- A trencher's arch is held by two diagonal stays. Each is a pair of threaded rods with an eye at the outer end; this part joins the rods and sets the stay's length.
- Rods: stainless, M12, right-hand thread, 45 mm threaded. On both stays their tips are about 250 mm apart at nominal length.
- The arch is welded, so each stay has to be adjustable by several millimetres, then locked.
- Tension up to 5.3 kN, when a surface line snags.
- Immersed in sea water; adjusted on a beach with hand tools.
- One design for both stays, eight pieces a year.

Left-hand threads would let the stay be turned up in place, but the rods are right-hand at both ends. So both ends of the sleeve are right-hand too: one eye is unbolted, the rod turned to length, and jam nuts lock it.

The sleeve is 300 mm long, which puts about 25 mm of each rod into it, two thread diameters. The threads are 32 mm deep, so each rod can still go in some 7 mm further.

I make it of 22 mm bar in 316, the rods' own metal. An 8 mm cross hole in the middle takes a tommy bar to hold it while the nuts are tightened. That is the weakest section: 5,300 / 204 mm² = 26 MPa, well below the stress in the rods' threads. The middle stays solid, since only the ends need boring. The outer edges are chamfered 1 mm.

The model, in OpenSCAD:

```openscad
// Stay sleeve. Both threads are right-hand: a stay is set to length with one eye unbolted, and locked by its four jam nuts.

$fn = 96;
eps = 0.01;

LEAD = 1;  // chamfer of the outer edges
STAY_D = 12;
SLEEVE_D = 22;
SLEEVE_LENGTH = 300;
SLEEVE_THREAD = 32;

OVER = [180, 0, 0];

// A diameter with both edges broken, from z0 up to z1.
function outside(d, z0, z1, edge = LEAD) =
    [[d / 2 - edge, z0], [d / 2, z0 + edge], [d / 2, z1 - edge], [d / 2 - edge, z1]];

// A round piece by its half section, as [radius, z].
module profile(points) {
    rotate_extrude() polygon(points);
}

// A blind thread that opens at z = 0, with the drilled hole beyond it.
module tapped_hole(d, depth, pitch) {
    core = (d - pitch) / 2;
    drilled = depth + 3 * pitch;
    profile([
        [0, eps], [d / 2, eps], [d / 2, -depth], [core, -depth],
        [core, -drilled], [0, -drilled - 0.6 * core]
    ]);
}

difference() {
    profile(concat([[0, 0]], outside(SLEEVE_D, 0, SLEEVE_LENGTH), [[0, SLEEVE_LENGTH]]));

    rotate(OVER) tapped_hole(STAY_D, SLEEVE_THREAD, 1.75);
    translate([0, 0, SLEEVE_LENGTH]) tapped_hole(STAY_D, SLEEVE_THREAD, 1.75);

    // for a tommy bar
    translate([0, 0, SLEEVE_LENGTH / 2])
        rotate([0, 90, 0])
            cylinder(d = 8, h = SLEEVE_D + 2, center = true);
}
```
